This is the front half of a tilting camera pod on a toy drone. Zero is the middle of the pivot axis; −y is forward, z up, all in mm.

- Rear half: joins at y 0 on an eight-sided section, x ±8.7, z −6.2 to 9.2, corners cut by 2.6. Its locating ribs enter 1.5 deep and bear at z 8.0 and −5.0. The joint is permanent.
- Pivot: bearings of 3.2 bore through cheeks 1 thick, faces at x ±9.4. A rubber ring, 3 inside with 1.0 cord, sits on each side and needs 0.3 of squeeze.
- Camera: axis at x 2.9, z 0.8. A 3.5 barrel 0.9 long, then a 5.6 lens 3.2 long, then a body 8 × 8 × 2.5. The horizon must be level.
- Window: 14.9 × 9.6 × 1 with round ends, centred at z 0.8, with a small nib on its back at x −2.9.
- Stop: a wall 6.1 behind the pivot meets the underside when the camera looks straight down.

The pod can hit walls. 200,000 a year.

Three pieces are bonded to this one, so it is ABS, which takes glue and solvent cement well. It is injection moulded along the lens axis and parted at the pivot. Each trunnion is therefore a half round, 3 mm in diameter and 2.3 mm long, and needs no slide.

The body leaves 0.7 mm to each cheek, which squeezes the rubber ring by 0.3 mm. Its sides taper by 1°, so the underside is 6.1 mm from the axis where it meets the stop.

Walls are about 1.15 mm, and the inside corners are rounded by 0.6 mm against cracks from impact. The front narrows to a bezel round a recess 1.15 mm deep, so the window's plate lies 0.15 mm below the rim.

The lens enters a 3.6 mm hole with a lead-in. Five ribs, two above the camera's square body, two below and one beside it, leave about 0.05 mm and keep the horizon level. A 2 mm hole takes the window's nib.

The part in build123d (millimetres):

```python
"""Camera front."""

import math
from build123d import *

DRAFT = 1
LEAD_IN = 0.3
POD_X = 8.7
POD_TOP = 9.2
POD_BOTTOM = -6.2
POD_BEVEL = 2.6
POD_FACE = -12.2
POD_WALL = 1.15
BEZEL_W, BEZEL_H, BEZEL_L, LENS_Z = 17, 12.4, 2, 0.8
GLASS_W = 14.9
GLASS_H = 9.6
GLASS_T = 1
LENS_X = 2.9
TRUNNION_D = 3
TRUNNION_L = 2.3
MODULE_W, MODULE_PLAY = 8, 0.04
POD_FILLET, GATE_HOLE_D = 0.6, 2  # inside the pod; the hole takes the nib on the window's back


def slab(x0, x1, y0, y1, z0, z1, draft=0):
    """A block from its root at z0 to its tip at z1, which is smaller by the draft."""
    (x0, x1), (y0, y1), lean = sorted((x0, x1)), sorted((y0, y1)), abs(z1 - z0) * math.tan(math.radians(draft))
    if not draft:
        return Solid.make_box(x1 - x0, y1 - y0, abs(z1 - z0), Plane((x0, y0, min(z0, z1))))
    return Solid.make_loft([Wire.make_polygon([(x0 + e, y0 + e, z), (x1 - e, y0 + e, z), (x1 - e, y1 - e, z), (x0 + e, y1 - e, z)]) for z, e in ((z0, 0), (z1, lean))], ruled=True)


def outline(points, plane=Plane.XY):
    return plane * Face(Wire.make_polygon(points))


def pod_section(y, wall=0):
    inset = wall + abs(y) * math.tan(math.radians(DRAFT))
    x, top, low, bevel = POD_X - inset, POD_TOP - inset, POD_BOTTOM + inset, POD_BEVEL - 0.55 * wall
    return Wire.make_polygon([(u, y, z) for u, z in ((x, top - bevel), (x - bevel, top), (bevel - x, top), (-x, top - bevel), (-x, low + bevel), (bevel - x, low), (x - bevel, low), (x, low + bevel))])


def stadium(y, w, h):
    with BuildSketch(Plane.XZ.offset(-y)) as face:
        with Locations((0, LENS_Z)):
            SlotOverall(w, h)
    return face.sketch.wire()


def pod_nose(wall=0):
    """The bezel and the cone that flares from it to the pod's body."""
    neck = POD_FACE + BEZEL_L
    rows = [(POD_FACE, BEZEL_W - 0.8, BEZEL_H - 0.8), (POD_FACE + 0.4, BEZEL_W - 0.2, BEZEL_H - 0.1), (neck, BEZEL_W - 0.1, BEZEL_H), (neck + 4.2, 23.5, 22.5), (1, 25, 24)]
    if wall:
        rows = [(neck + 0.2, BEZEL_W - 3.6, BEZEL_H - 3.4), (neck + 5, 21.5, 20.5), (1, 25, 24)]
    return Solid.make_loft([stadium(*row) for row in rows], ruled=True)


def half_trunnion(way):
    return Solid.make_cylinder(TRUNNION_D / 2, 2 * (POD_X + TRUNNION_L), Plane((-POD_X - TRUNNION_L, 0, 0), z_dir=(1, 0, 0))) & slab(-20, 20, 0, 5 * way, -5, 5)


def lens_pin(x, y0, y1, d):
    return Solid.make_cylinder(d / 2, y1 - y0, Plane((x, y0, LENS_Z), z_dir=(0, 1, 0)))


SENSOR_Y = POD_FACE + BEZEL_L + 0.2


def pod_room():
    """The room in the front half, with its corners rounded."""
    room = Solid.make_loft([pod_section(0, POD_WALL), pod_section(POD_FACE, POD_WALL)], ruled=True) & pod_nose(POD_WALL)
    return room.fillet(POD_FILLET, [edge for edge in room.edges() if edge.center().Y < -POD_FILLET])


def lens_lead_in():
    return Solid.make_cone(1.8 + LEAD_IN, 1.8, LEAD_IN, Plane((LENS_X, SENSOR_Y, LENS_Z), z_dir=(0, -1, 0)))


def module_ribs():
    """Two ribs over the camera module's square body, two under it and one beside it set its horizon level; each has a lead-in."""
    half, root, mouth = MODULE_W / 2 + MODULE_PLAY, SENSOR_Y - 0.5, SENSOR_Y + 6.5
    ribs = []
    for turn, across, reach in ((0, -2, 8), (0, 2, 8), (180, -2, 8), (180, 2, 8), (-90, 0, half + 2)):
        side = outline([(root, half - 0.03), (mouth - 0.8, half + 0.02), (mouth, half + 0.4), (mouth, reach - 0.1), (root, reach)], Plane.YZ.offset(across - 1))
        plan = outline([(across - 0.65, root), (across + 0.65, root), (across + 0.56, mouth), (across - 0.56, mouth)])
        ribs.append(Pos(LENS_X, 0, LENS_Z) * (Solid.extrude(side, (2, 0, 0)) & Solid.extrude(plan, (0, 0, 9))).rotate(Axis.Y, turn))
    return ribs


with BuildPart() as front:
    add(Solid.make_loft([pod_section(0), pod_section(POD_FACE - 1)], ruled=True) & pod_nose())
    add(half_trunnion(-1))
    add(pod_room().cut(*module_ribs()), mode=Mode.SUBTRACT)
    extrude(Face(stadium(POD_FACE, GLASS_W + 0.1, GLASS_H + 0.1)), GLASS_T + 0.15, dir=(0, 1, 0), mode=Mode.SUBTRACT)
    add([lens_pin(LENS_X, POD_FACE, SENSOR_Y, 3.6), lens_lead_in(), lens_pin(-LENS_X, POD_FACE, SENSOR_Y, GATE_HOLE_D)], mode=Mode.SUBTRACT)

result = front.part
```
